In a robot arm's spring balancer, a 40 mm pull rod has to be joined to a spherical bearing on the lower arm. Take the arm's milled face as datum. The bearing's centre lies 25 mm out from it; its outer ring is 68 mm in diameter and 25 mm wide, and must not creep. A pin flange, 76 mm across, fills the first 5 mm from the face. The rod's end, with an M20 thread, lies 70 mm from the bearing's centre and in line with it. A round cap, 96 mm across with four M5 screws on an 82 mm circle, closes the outer side, 49 mm from the face. The pull changes on every cycle and reaches up to 21 kN, in dusty air. Sixty a year are needed.

The eye carries 21 kN in pure tension, so I mill it from C45 as one block and blacken it. It starts 9 mm from the arm, which leaves 4 mm to the pin's flange, and ends at the cap's face: 40 mm thick.

Around the bearing the outline is 96 mm, like the cap. The two walls beside the 68 mm bore carry 21,000/(2 × 574 mm²) = 18 MPa. The bore is 0.04 mm under the ring, so that the ring is pressed in. It rests on a 3.5 mm shoulder that puts its middle at 25 mm.

Toward the rod the outline tapers to 48 mm, with an M20 thread 22 mm deep for a stud. The thread lies on the bearing's centre plane and not on the middle of the block, so the pull doesn't bend the rod. The stud is the most loaded place, at 21,000/245 = 86 MPa.

The model, in CadQuery:

```python
"""Pull eye."""

import math
import cadquery as cq

LEAD = 1  # lead-in chamfer of seats
OUTER, WIDE, SHOULDER, EYE, CAP_PCD = 68, 38, 60, 96, 82
COLLAR_H = 9
CAP_SPIGOT = 2
CAP_SCREW = (5, 35)
BALL_PRESS = 0.04
BALL_RING_WIDE = 25
BALANCER_Z = -200
EAR_FACE = -225
PULL_EYE_SHANK = 70
PITCH = {5: 0.8, 20: 2.5}

EYE_TOP = COLLAR_H + WIDE + CAP_SPIGOT
BALL_Z = BALANCER_Z - EAR_FACE
PULL_EYE_LOW, BALL_SEAT = 9, BALL_Z - BALL_RING_WIDE / 2


def polar(r, angle):
    return r * math.cos(math.radians(angle)), r * math.sin(math.radians(angle))


def turned(outline):
    """A solid of revolution about Z from (radius, z) corners."""
    return cq.Workplane("XZ").polyline(outline).close().revolve(360, (0, 0, 0), (0, 1, 0))


def tapped(d, thread):
    """Cutter of a tapped hole that goes down from the origin."""
    pitch = PITCH[d]
    r, depth = (d - pitch) / 2, thread + 3 * pitch
    tip = r / math.tan(math.radians(59))
    return turned([(0, 0.5), (d / 2, 0.5), (d / 2, -thread), (r, -thread), (r, -depth), (0, -depth - tip)])


def pull_eye_outline():
    """The outline that a belt takes round the eye and the two corners of the shank."""
    big, small = EYE / 2, 6
    x, y = small - PULL_EYE_SHANK, 18
    # direction from the centres to the tangent points of the upper flank
    t = math.degrees(math.atan2(y, x) - math.acos((big - small) / math.hypot(x, y)))
    eye_x, eye_y = polar(big, t)
    dx, dy = polar(small, t)
    mx, my = polar(small, (t + 180) / 2)
    return (
        cq.Workplane("XY", origin=(0, 0, PULL_EYE_LOW))
        .moveTo(eye_x, eye_y)
        .lineTo(x + dx, y + dy)
        .threePointArc((x + mx, y + my), (-PULL_EYE_SHANK, y))
        .lineTo(-PULL_EYE_SHANK, -y)
        .threePointArc((x + mx, -y - my), (x + dx, -y - dy))
        .lineTo(eye_x, -eye_y)
        .threePointArc((big, 0), (eye_x, eye_y))
        .close()
    )


def make_pull_eye():
    r = (OUTER - BALL_PRESS) / 2
    seats = turned([
        (0, PULL_EYE_LOW - 0.5),
        (SHOULDER / 2, PULL_EYE_LOW - 0.5),
        (SHOULDER / 2, BALL_SEAT),
        (r, BALL_SEAT),
        (r, EYE_TOP - LEAD),
        (r + LEAD, EYE_TOP),
        (r + LEAD, EYE_TOP + 0.5),
        (0, EYE_TOP + 0.5),
    ])
    eye = pull_eye_outline().extrude(EYE_TOP - PULL_EYE_LOW).cut(seats)

    cap_bore = tapped(CAP_SCREW[0], 15)
    for k in range(4):
        eye = eye.cut(cap_bore.translate((*polar(CAP_PCD / 2, 45 + k * 90), EYE_TOP)))

    pull_eye_bore = tapped(20, 22).rotate((0, 0, 0), (0, 1, 0), -90).translate((-PULL_EYE_SHANK, 0, BALL_Z))
    return eye.cut(pull_eye_bore)


result = make_pull_eye()
```
